This shaft carries the vane of an air actuator and brings out its torque. Datum: the middle of the chamber, with z to the rear and the vane toward +y.
- Chamber 21.2 bore × 17 long, air at 0.7 MPa.
- Rubber will be bonded on: a sleeve 10.6 across, and a vane 4 thick that reaches the walls.
- Two bearings, bore 5, with inner rings 6.1 across and inner faces at z = ±11.6. The shaft must slide through them and have about 0.1 of end play.
- O-rings 6.5 × 1.5 sit between 9.2 and 11.1 on both sides, in 9.16 housings.
- Output end: 5 g6 to z = −28, with a flat 10 long and 0.5 deep on the vane's side.
- Rear end: 5 g6 to z = 23, with a flat 6 long and 0.5 deep on the opposite side, for a stop lever.
- Torque 0.43 N·m; 14.7 N across at z = −23; 10 N along.
- Slightly damp compressed air. 20,000 a year.

A blade standing out from a 5 mm shaft would waste most of a bar, so I forge the two together in stainless 304, which also stands damp air. Then I turn the ends, mill the flats, and grind journals and seal lands.

The blade is 2.2 thick, with 7° of draft both ways from its middle plane. It stops at y = 9.3 and z = ±7.3, which leaves about 0.9 mm of rubber on each face and at the edges, where only a lip along each face reaches the walls. A 2 mm hole through it lets the rubber join from side to side.

Air puts 0.7 × 17 × 5.3 = 63 N on the vane, 3.55 mm out from the 8.8 hub. That bends the blade's root to about 19 MPa.

Shoulders 6.1 across stand 0.05 off each bearing, so they touch only the inner rings and take the axial load either way. The 6.5 lands carry the O-rings, and an 8.2 neck keeps them from creeping into the chamber.

CAD program (build123d, mm):

```python
"""Vane shaft."""

from math import cos, radians, sin
from build123d import *

FRONT_L = 13
REAR_L = 14
EDGE = 0.3
BREAK = 0.2
CHAMBER_H = 8.5  # half the chamber's length
NECK_H, GLAND_H, BACKUP_T = 0.7, 1.9, 0.5
BEARING_Z = CHAMBER_H + NECK_H + GLAND_H + BACKUP_T
SHAFT_RING = (6.5, 1.5)
SHAFT_R = 2.5  # 5 g6 at both ends: it slides through the bearings
SHOULDER_R, END_PLAY = 3.05, 0.05  # each shoulder stands this far off its bearing
LONG_END, LONG_FLAT = 15, 10
SHORT_END, SHORT_FLAT = 9, 6  # this flat faces away from the vane
FLAT_Y = SHAFT_R - 0.5
SHAFT_FRONT, SHAFT_REAR = -FRONT_L - LONG_END, REAR_L + SHORT_END
SEAL_LAND_R = SHAFT_RING[0] / 2
NECK_R = 4.1
HUB_R, HUB_H = 4.4, 7.4
BLADE_T, BLADE_Y, BLADE_H, BLADE_DRAFT = 2.2, 9.3, 7.3, 7
KEY_HOLE_D, KEY_HOLE_Y = 2, 7.1  # keys the rubber to the blade
LEVER_ANGLE = 180


def polar(radius, angle):
    return radius * cos(radians(angle)), radius * sin(radians(angle))


def profile(*points):
    """A half section in radius and height, to be revolved about z. A third number rounds that corner."""
    with BuildSketch(Plane.XZ) as sketch:
        Polygon(*[point[:2] for point in points], align=None)
        for r, z, corner in [point for point in points if len(point) == 3]:
            fillet(sketch.vertices().sort_by_distance((r, z, 0))[0], corner)
    return sketch.sketch


def drafted(outline, z_from, z_to, angle):
    """A prism that has the outline at z_from and narrows toward z_to."""
    up = 1 if z_to > z_from else -1
    with BuildPart() as prism:
        extrude(outline, abs(z_to - z_from), dir=(0, 0, up))
        draft(prism.faces().filter_by(lambda f: abs(f.normal_at().Z) < 0.1), Plane.XY, up * angle)
    return prism.part.moved(Pos(0, 0, z_from))


def shaft_steps(end):
    """One side of the shaft from its end to the hub, in radius and distance from the middle of the chamber."""
    neck, shoulder = CHAMBER_H + NECK_H, BEARING_Z - END_PLAY
    return [(SHAFT_R - EDGE, end), (SHAFT_R, end - EDGE), (SHAFT_R, shoulder), (SHOULDER_R, shoulder), (SEAL_LAND_R, shoulder - 2 * BREAK),
            (SEAL_LAND_R, neck), (NECK_R - BREAK, neck), (NECK_R, neck - BREAK), (NECK_R, HUB_H + HUB_R - NECK_R), (HUB_R, HUB_H)]


def blade():
    """The forged blade of the vane, drafted both ways from its middle plane."""
    with BuildSketch() as outline:
        RectangleRounded(2 * BLADE_H, BLADE_Y, 1.5, align=(Align.CENTER, Align.MIN))
    with BuildPart() as plate:
        with Locations(Plane.ZY):
            add([drafted(outline.sketch, 0, side * BLADE_T / 2, BLADE_DRAFT) for side in (-1, 1)])
    return plate.part


front = [(r, -z) for r, z in shaft_steps(-SHAFT_FRONT)]
with BuildPart() as shaft:
    revolve(profile((0, SHAFT_FRONT), *front, *reversed(shaft_steps(SHAFT_REAR)), (0, SHAFT_REAR)), Axis.Z)
    add(blade())
    with Locations(Location((0, KEY_HOLE_Y, 0), (0, 90, 0))):
        Hole(KEY_HOLE_D / 2)
    with Locations((0, FLAT_Y, SHAFT_FRONT)):
        Box(2 * SHAFT_R, 1, LONG_FLAT, align=(Align.CENTER, Align.MIN, Align.MIN), mode=Mode.SUBTRACT)
    with Locations(Location((*polar(FLAT_Y, 90 + LEVER_ANGLE), SHAFT_REAR), LEVER_ANGLE)):
        Box(2 * SHAFT_R, 1, SHORT_FLAT, align=(Align.CENTER, Align.MIN, Align.MAX), mode=Mode.SUBTRACT)

result = shaft.part
```
